Fumes leave an etching chamber through a stainless pipe elbow at the rear, to which the building's 100 mm suction hose is attached. This part fixes the elbow to the chamber wall.
- Wall: clear PVC, 10 mm thick, with a 98.6 mm hole and four M5 threads on a 90 mm square about it
- Between wall and part: a soft rubber gasket, 118 mm square
- Pipe: stainless 304, 101.6 mm outside, 1.5 mm wall, standing square to the wall and centred on the hole
- M5 button-head screws, heads 9.5 mm across, must go in with the pipe in place
- Load: elbow and hose together hang 50 N on it, 105 mm behind the wall
- Warm air with alkali vapour, 50 Pa below room pressure; no ledge inside on which condensate could collect
- In plain view at the back of the machine
- Quantity: 12 a year

Since the pipe is stainless 304, the flange is too: it welds with like filler, and the two are polished together afterwards. A flat laser-cut plate of 3.04 mm is all it takes.

The bore is 101.6 − 2 × 1.5 = 98.6 mm, the same as pipe and wall, so the air path has no step. The pipe butts against the plate's rear face. At 108 mm square, the plate still stands out 3.2 mm beyond the pipe at the middle of each side, which gives the weld a seat.

The screws sit in the corners, where there is room. Their centres are 63.6 mm from the axis, so a head clears the pipe by 63.6 − 50.8 − 4.75 = 8 mm. The holes are 5.5 mm, with 6.2 mm of metal to the edge. The hanging load pulls each upper screw with 50 × 105 / 90 / 2 = 29 N, little for an M5 thread in 10 mm PVC.

The corners are rounded to 8 mm, and tumbling removes the burrs before welding.

The model, in build123d:

```python
"""Exhaust flange."""

from build123d import *

PLATE = 3.04
CLEAR = {3: 3.4, 4: 4.5, 5: 5.5, 6: 6.6, 8: 9}  # clearance holes
UP = (0, 0, 1)
SIDES = (-1, 1)
LOW = (Align.CENTER, Align.CENTER, Align.MIN)
EXHAUST_D = 101.6
EXHAUST_WALL = 1.5
EXHAUST_FLANGE = 108
EXHAUST_BOLTS = 90
EXHAUST_BORE = EXHAUST_D - 2 * EXHAUST_WALL


def at(point, way=UP):
    """The place whose z axis points along way."""
    return Plane(origin=point, z_dir=way).location


def corners(w, d, z=0):
    return [(sx * w / 2, sy * d / 2, z) for sy in SIDES for sx in SIDES]


def boss(places, d, length, way=UP, mode=Mode.ADD):
    with Locations(*[at(p, way) for p in places]):
        Cylinder(d / 2, length, align=LOW, mode=mode)


def drill(places, d, depth, way=UP):
    boss(places, d, depth, way, Mode.SUBTRACT)


def plate(w, d, t, r=0, middle=(0, 0), mode=Mode.ADD):
    with BuildSketch() as outline:
        with Locations(middle):
            RectangleRounded(w, d, r) if r else Rectangle(w, d)
    extrude(outline.sketch, amount=t, mode=mode)


size = EXHAUST_FLANGE
t = PLATE

with BuildPart() as p:
    plate(size, size, t, 8)
    Hole(EXHAUST_BORE / 2)
    drill(corners(EXHAUST_BOLTS, EXHAUST_BOLTS), CLEAR[5], t)

result = p.part
```
